Front cover of a toy quadcopter's body, the part that buyers see first. Dimensions in mm from the ground under the craft's centre, y forward, z up.

- Rear end: meets a cross band at y −1. Beneath the band there is room up to z 31.4 between walls at x ±7.25, and a ceiling pocket 4 wide and 0.45 deep whose front wall is at y −2.25.
- Sides: sit on a shell edge at z 30 as far as y 16, falling to z 27.2 at y 28.5. The shell's inner walls lean in by 9° and are at x ±7.47 at z 30.
- Front: a frame with its top at z 26 and its nose at y 30.8, between two guard rings of radius 19.1 about (±26.75, 26.25).
- Fixing point: a 3.6 socket at (0, 26.2), floor at z 22; a 1.4 screw enters from below and reaches z 26.6. Over the socket, the frame's top plate has a 4 hole from z 25.1 to 26.
- The cover may rise to z 40.
- Must survive a 1 m drop of the 31 g craft.
- 300,000 a year, glossy.

One screw at the nose can't hold the far end down, so the rear end slides under the band. Two tongues 2.2 long fit between the walls with 0.1 a side, and a catch between them rises 0.35 into the pocket.

The material is PP, moulded in a polished cavity. It stands the snap of the catch and is tough in a drop. The skin is 1 mm, and 1.14 at the sides.

The roof is lofted through crowned sections, highest at about z 33.5, and curves down into a chin that ends at z 22. The chin is cut to follow both guard rings.

Halfway along, at y 15.5, two small ribs hang 1 mm below the shell's edge and keep the thin sides in line with its walls. The screw boss is 2.8 wide. Its top is cut on a slant because the roof slopes there.

The roof's gloss sets the thickness of the boss and the ribs. Under a 1 mm skin a root should be no thicker than about 0.6, or the PP sinks and the polish shows it. Ribs 0.7 thick at their feet would be 0.75 at the roof, so they are 0.5, which gives under 0.6 there. A boss 3.4 wide would fill its socket, but its wall would be 1.3 at the roof. At 2.8 it is still twice the screw, and its wall is 1. That is still over 0.6, so a groove 1 wide and 0.3 deep runs in the ceiling round its root, and its core ends on the roof's slant, so that the skin is 0.7 at both places. The largest ball that fits in the root is then (0.7² + 0.5²) / 0.7 = 1.06 across, or about 1.1 along the slope, where the roof meets the wall at a slant. That is about the same as the 1.09 of a 0.6 root under a 1 mm skin; with a wall of 1.3 it would be at least 1.3. The thinner boss has 0.4 a side in its socket, so the tongues, the ribs and the screw keep the cover in line. With that much room it needs no lead-in, and its foot is left square to bear on the socket's floor.

The model, in CadQuery:

```python
"""Canopy."""

import math
import cadquery as cq

PITCH_X, PITCH_Y = 53.5, 52.5
ROTOR_X, ROTOR_Y = PITCH_X / 2, PITCH_Y / 2
SHELL_T = 1
SKIN = 1
DRAFT = 0.6
SLOPE = math.tan(math.radians(DRAFT))
BOARD_SCREW_L = 4
PILOT_D = 1.1
COVER_BOSS_D = 2.8
ROOT_SKIN, GROOVE_W = 0.7, 1  # the thinned skin over the boss's core and in the groove round its root
LEAD_IN = 0.3
FIT_PLAY = 0.1
BODY_SCREWS = {"right": (22.5, 0), "left": (-22.5, 0), "nose": (0, 26.2), "tail": (0, -31.5)}
FLOOR_Z = 18
TOP_Z = 26
CROWN_Z = 30.5
RING_R = 19.1
TOWER_Z = 22
SPINE_X = 9.1
SPINE_LEAN = 9
SPINE_END_Y = 28.5
BAND_Z = 32.9
BAND_CEILING_Z = 31.4
FRONT_SEAM = [(-3, 30), (16, 30), (SPINE_END_Y, 27.2)]
CANOPY_END_Y = -1
END_R = 55
END_LEAN = 1.5
CANOPY = [(-2, 33.2, 8.55, 1.3, 0.4), (4, 33.45, 8.55, 1.3, 0.4), (10, 33.4, 8.55, 1.3, 0.4), (16, 33, 8.5, 1.3, 0.4), (21.5, 32.2, 8.5, 1.3, 0.4),
          (26.3, 30.9, 8.45, 1.3, 0.35), (30.3, 28.9, 8.45, 1.2, 0.3), (33, 25.7, 8.55, 1, 0.2), (34.5, 21.2, 9.1, 0.5, 0.05)]
COVER_DEPTH = 5.4
COVER_EDGE = 0.4
CHIN, CHIN_Z = (31.1, 32.7), 22
TONGUE_W, TONGUE_L, CATCH_W, CATCH_L, CATCH_BARB = 1.6, 2.2, 3, 0.9, 0.35
TONGUE_X = SPINE_X - SHELL_T - (BAND_CEILING_Z - TOP_Z) * math.tan(math.radians(SPINE_LEAN)) - FIT_PLAY - TONGUE_W / 2
GUIDE_Y, GUIDE_T, GUIDE_W, GUIDE_H = 15.5, 0.5, 1.4, 1


def tan(degrees):
    return math.tan(math.radians(degrees))


def turned(profile):
    """A solid of revolution from (radius, z) corners."""
    return cq.Workplane("XZ").polyline(profile).close().revolve(360, (0, 0), (0, 1))


def prism(workplane, corners, width):
    """A polygon drawn out by width, half to each side of its plane."""
    return workplane.polyline(corners).close().extrude(width / 2, both=True)


def cover_boss(top_z):
    """The screw boss that hangs from a cover down into the socket of a tower on the lower frame. It is cored right through, and the cover's skin closes it."""
    r = COVER_BOSS_D / 2
    wall = [(PILOT_D / 2 + (BOARD_SCREW_L / 2 - z) * SLOPE, TOWER_Z + z) for z in (top_z - TOWER_Z, LEAD_IN)]
    return turned([((PILOT_D + LEAD_IN) / 2, TOWER_Z), (r, TOWER_Z), (r + (top_z - TOWER_Z) * SLOPE, top_z), *wall])


def cover_end(y, inset=0):
    """What a cover may fill: it ends at the band in a flat arc through y."""
    low, high = [END_R - inset - (z - CROWN_Z) * tan(END_LEAN) for z in (FLOOR_Z, 2 * TOP_Z)]
    return turned([(0, FLOOR_Z), (low, FLOOR_Z), (high, 2 * TOP_Z), (0, 2 * TOP_Z)]).translate((0, y + END_R, 0))


def crest_tangents(rows):
    """The direction of the crest line at each row."""
    points = [cq.Vector(0, y, z) for y, z, *_ in rows]
    params = [0.0]
    for a, b in zip(points, points[1:]):
        params.append(params[-1] + (b - a).Length)
    crest = cq.Edge.makeSpline(points, parameters=params)
    return [crest.tangentAt(u, mode="parameter") for u in params]


def roof(rows, inset=0):
    """A crowned cover, lofted through sections that stand square to its crest."""
    depth = COVER_DEPTH + inset
    sections = []
    for (y, z, half, corner, crown), tangent in zip(rows, crest_tangents(rows)):
        half, shoulder = half - inset, -inset - crown
        base = half + (depth + shoulder) * tan(SPINE_LEAN)
        outline = (
            cq.Workplane("XY")
            .moveTo(-half, shoulder)
            .lineTo(-base, -depth)
            .lineTo(base, -depth)
            .lineTo(half, shoulder)
            .threePointArc((0, -inset), (-half, shoulder))
            .close()
        )
        section = outline.val().fillet2D(max(corner - inset, 0.3), outline.vertices(">Y").vals())
        plane = cq.Plane(origin=(0, y, z), xDir=(1, 0, 0), normal=(0, -tangent.y, -tangent.z))
        sections.append(section.moved(cq.Location(plane)))
    return cq.Workplane(obj=cq.Solid.makeLoft(sections))


def tongues(y, seam_z):
    """Two tongues that reach from a cover's end at y under the band and fit between its walls, and a catch between them that bows the band up as it goes in."""
    root, tip, top = y + SKIN + 0.2, y - TONGUE_L, BAND_CEILING_Z - FIT_PLAY
    side = [(root, seam_z), (tip, seam_z), (tip, top - LEAD_IN), (tip + 2 * LEAD_IN, top), (root, top)]
    inner, outer = TONGUE_X - TONGUE_W / 2, TONGUE_X + TONGUE_W / 2
    plan = [(inner, root), (inner, tip), (outer - LEAD_IN, tip), (outer, tip + 2 * LEAD_IN), (outer, root)]
    back, crest = tip + CATCH_L, BAND_CEILING_Z + CATCH_BARB
    catch = [(y + SKIN / 2, seam_z), (tip, seam_z), (tip, top), (back - 0.15, crest), (back, crest), (back, top), (y + SKIN / 2, top)]
    return (
        prism(cq.Workplane("YZ", origin=(TONGUE_X, 0, 0)), side, 2 * TONGUE_W)
        .intersect(prism(cq.Workplane("XY", origin=(0, 0, seam_z)), plan, 4 * SKIN))
        .mirror("YZ", union=True)
        .union(prism(cq.Workplane("YZ"), catch, CATCH_W))
    )


def guides(rows, y, seam_z):
    """Two ribs that hang from a cover's roof at y and fit between the shell's walls."""
    edge, foot_z = SPINE_X - SHELL_T - (seam_z - TOP_Z) * tan(SPINE_LEAN) - FIT_PLAY, seam_z - GUIDE_H
    face = [(edge - GUIDE_W, foot_z), (edge - LEAD_IN, foot_z), (edge, foot_z + 2 * LEAD_IN), (edge, seam_z), (SPINE_X, seam_z), (SPINE_X, BAND_Z), (edge - GUIDE_W - 0.1, BAND_Z)]
    half, grow = GUIDE_T / 2, (BAND_Z - foot_z) * SLOPE
    side = [(y - half, foot_z), (y + half, foot_z), (y + half + grow, BAND_Z), (y - half - grow, BAND_Z)]
    return (
        prism(cq.Workplane("XZ", origin=(0, y, 0)), face, 2 * GUIDE_T)
        .intersect(prism(cq.Workplane("YZ"), side, 4 * SPINE_X))
        .intersect(roof(rows, SKIN / 2))
        .mirror("YZ", union=True)
    )


def canopy_line():
    """The canopy's lower edge from the side: on the shell, on the rings, then down its chin."""
    return [*FRONT_SEAM, (SPINE_END_Y + 0.1, TOP_Z), (CHIN[0], TOP_Z), (CHIN[1], CHIN_Z), (ROTOR_Y + RING_R, CHIN_Z)]


def under_canopy():
    """The shell and the frames on which the canopy sits; its chin hangs down between the front rings."""
    seam = canopy_line()
    below = prism(cq.Workplane("YZ"), [*seam, (seam[-1][0], 0), (seam[0][0], 0)], 4 * SPINE_X)
    r = RING_R + 0.35
    ring = turned([(0, FLOOR_Z), (r, FLOOR_Z), (r - (TOP_Z - FLOOR_Z) * tan(1.5), TOP_Z), (0, TOP_Z)]).translate((ROTOR_X, ROTOR_Y, 0))
    return below.union(ring).union(ring.mirror("YZ"))


def make_canopy():
    canopy = roof(CANOPY).intersect(cover_end(CANOPY_END_Y))
    # The edges along which the cover's top meets its end
    canopy = canopy.faces("%CONE").edges("not <Z").fillet(COVER_EDGE)
    canopy = (
        canopy.cut(roof(CANOPY, SKIN).intersect(cover_end(CANOPY_END_Y, SKIN)))
        .cut(under_canopy())
        .union(tongues(CANOPY_END_Y, FRONT_SEAM[0][1]))
        .union(guides(CANOPY, GUIDE_Y, FRONT_SEAM[0][1]))
    )
    # The skin is thinned in a disc over the boss, which ends its core and leaves a groove round its root, so that the gloss doesn't sink
    (y, z), nose = CANOPY[5][:2], (*BODY_SCREWS["nose"], 0)
    reach = COVER_BOSS_D / 2 + (z - TOWER_Z) * SLOPE + GROOVE_W
    disc = turned([(0, TOP_Z), *[(reach + (z - h) * SLOPE, h) for h in (TOP_Z, BAND_Z)], (0, BAND_Z)])
    canopy = canopy.cut(roof(CANOPY, ROOT_SKIN).intersect(disc.translate(nose)))
    # The roof slopes over the boss, so the boss's top is cut to follow it
    slope = crest_tangents(CANOPY)[5]
    plane = cq.Plane(origin=(0, y, z - SKIN / 2), xDir=(1, 0, 0), normal=(0, -slope.z, slope.y))
    above = cq.Workplane(plane).rect(12, 12).extrude(6)
    return canopy.union(cover_boss(z + SKIN).translate(nose).cut(above))


result = make_canopy()
```
